Design the front half of a frameless outdoor cabinet's left wall, 40 a year. Datum: inner face, front lower corner. The roof rests at 1889 mm; the next panel meets it 900 mm back, with M6 bolts 14 mm outboard. In front, 18 mm outboard, go 12 door-screw inserts of 9 mm; both rows start at 27 mm and rise by 164. There too, M6 studs for three hinges sit at 70, 96, 890, 916, 1710 and 1736 mm; the door weighs 50 kg. M6 screws enter the floor's edge 11 mm up, at 36, 312, 588 and 864 mm back. M6 roof studs come down 20 mm outboard, 120 and 780 mm back. A lifting block pulls up with 3.4 kN on two M8 screws at 1824 mm, 425 and 475 mm back. An M6 earth stud sits 44 mm back at 872 mm.

With no frame behind it, the panel must be its own post and rail. It is one 2 mm galvanised sheet, laser cut and folded along three edges; at 40 a year no press tool is warranted.

All three flanges turn outward, where the brief puts the fasteners. This leaves the inner face flat and the seam bolts within reach from outside. The front flange is 35 mm wide, for door inserts and hinges; the seam flange is 25 mm and the top one 34 mm. The corners are relieved, so that the top fold and the upright folds do not collide.

The lower edge stays flat and laps the floor's edge with four screws. The lifting load bears on two 8 mm screws in 2 mm of sheet: 3400 / (2 × 8 × 2) = 106 MPa.

Hinge and earth studs are pressed into 6 mm holes. The roof's studs get 7.5 mm holes, to allow for scatter between two large folded parts.

The part in CadQuery (millimetres):

```python
"""Left front panel. The origin is the inner face's rear lower corner, at the seam; the brief's datum, the front lower corner, is at y = -900."""

import cadquery as cq

CLEAR = {6: 6.6, 8: 9, 10: 11, 12: 13.5, 16: 17.5}
FLUSH_STUD_D = 6
RIVET_NUT_D = 9
CASE_D = 1800
ROOF_Z = 1990
WALL_T, DECK_T = 2, 3  # walls and door; floor, rails and roof
PLINTH_H = 125
FLOOR_Z = PLINTH_H + DECK_T
SKIRT = 30
WALL_Z, EAVES_Z = FLOOR_Z - SKIRT, ROOF_Z - DECK_T
WALL_H, WALL_RELIEF = EAVES_Z - WALL_Z, 2.5 * WALL_T
PANEL_D = CASE_D / 2  # each side wall is two panels
BAY = -PANEL_D / 2  # the panel's middle, about the case's
FLANGE, SEAM_FLANGE, TOP_FLANGE = 35, 25, 34
FLANGE_GAUGE, SEAM_GAUGE, TOP_GAUGE = 18, 14, 20
ROW_PITCH = 164
ROWS = [125 + ROW_PITCH * i for i in range(12)]
SILL_Z = WALL_Z + 11
SILL_SCREWS = (-414, -138, 138, 414)  # the outer ones hold the uprights' feet against the wind
SIDE_STUDS = (-330, 330)
STUD_HOLE = 7.5
LIFT_BOLT_Y = 25
LIFT_BOLT_DROP = 65
HINGE_Z = [ROWS[i] + ROW_PITCH / 2 for i in (0, 5, 10)]
LEAF_STUDS = (13, 39)
WALL_BOND = (44, 970)

BEND_IN, BEND_OUT = WALL_T, 2 * WALL_T  # bend radii


def holes(d, spots, plane, origin=(0, 0, 0), reach=8):
    """Cutters for holes through a plane, reaching to both sides of each spot."""
    return cq.Workplane(plane, origin=origin).pushPoints(spots).circle(d / 2).extrude(reach, both=True)


# The wall between two uprights; its inner face is x = 0, its flanges point outward
wall = (
    cq.Workplane("XY")
    .moveTo(-FLANGE, -PANEL_D)
    .lineTo(-BEND_OUT, -PANEL_D)
    .tangentArcPoint((BEND_OUT, BEND_OUT))
    .lineTo(0, -BEND_OUT)
    .tangentArcPoint((-BEND_OUT, BEND_OUT))
    .lineTo(-SEAM_FLANGE, 0)
    .lineTo(-SEAM_FLANGE, -WALL_T)
    .lineTo(-WALL_T - BEND_IN, -WALL_T)
    .tangentArcPoint((BEND_IN, -BEND_IN))
    .lineTo(-WALL_T, -PANEL_D + WALL_T + BEND_IN)
    .tangentArcPoint((-BEND_IN, -BEND_IN))
    .lineTo(-FLANGE, -PANEL_D + WALL_T)
    .close()
    .extrude(WALL_H - WALL_RELIEF)
)

eaves = (
    cq.Workplane("XZ", origin=(0, -PANEL_D + WALL_RELIEF, 0))
    .moveTo(0, WALL_H - 2 * WALL_RELIEF)
    .lineTo(0, WALL_H - BEND_OUT)
    .tangentArcPoint((-BEND_OUT, BEND_OUT))
    .lineTo(-TOP_FLANGE, WALL_H)
    .lineTo(-TOP_FLANGE, WALL_H - WALL_T)
    .lineTo(-WALL_T - BEND_IN, WALL_H - WALL_T)
    .tangentArcPoint((BEND_IN, -BEND_IN))
    .lineTo(-WALL_T, WALL_H - 2 * WALL_RELIEF)
    .close()
    .extrude(-(PANEL_D - 2 * WALL_RELIEF))
)

front = (0, -PANEL_D, 0)
part = (
    wall.union(eaves)
    .cut(holes(RIVET_NUT_D, [(-FLANGE_GAUGE, z - WALL_Z) for z in ROWS], "XZ", front))
    .cut(holes(CLEAR[6], [(-SEAM_GAUGE, z - WALL_Z) for z in ROWS], "XZ"))
    .cut(holes(CLEAR[6], [(BAY + y, SILL_Z - WALL_Z) for y in SILL_SCREWS], "YZ"))
    .cut(holes(CLEAR[8], [(BAY + y, WALL_H - LIFT_BOLT_DROP) for y in (-LIFT_BOLT_Y, LIFT_BOLT_Y)], "YZ"))
    .cut(holes(STUD_HOLE, [(-TOP_GAUGE, BAY + y) for y in SIDE_STUDS], "XY", (0, 0, WALL_H)))
)

# Flush studs for the hinges and the door's earth wire
part = part.cut(
    holes(FLUSH_STUD_D, [(-FLANGE_GAUGE, z - dz - WALL_Z) for z in HINGE_Z for dz in LEAF_STUDS], "XZ", front)
).cut(holes(FLUSH_STUD_D, [(WALL_BOND[0] - PANEL_D, WALL_BOND[1] - WALL_Z)], "YZ"))

result = part
```
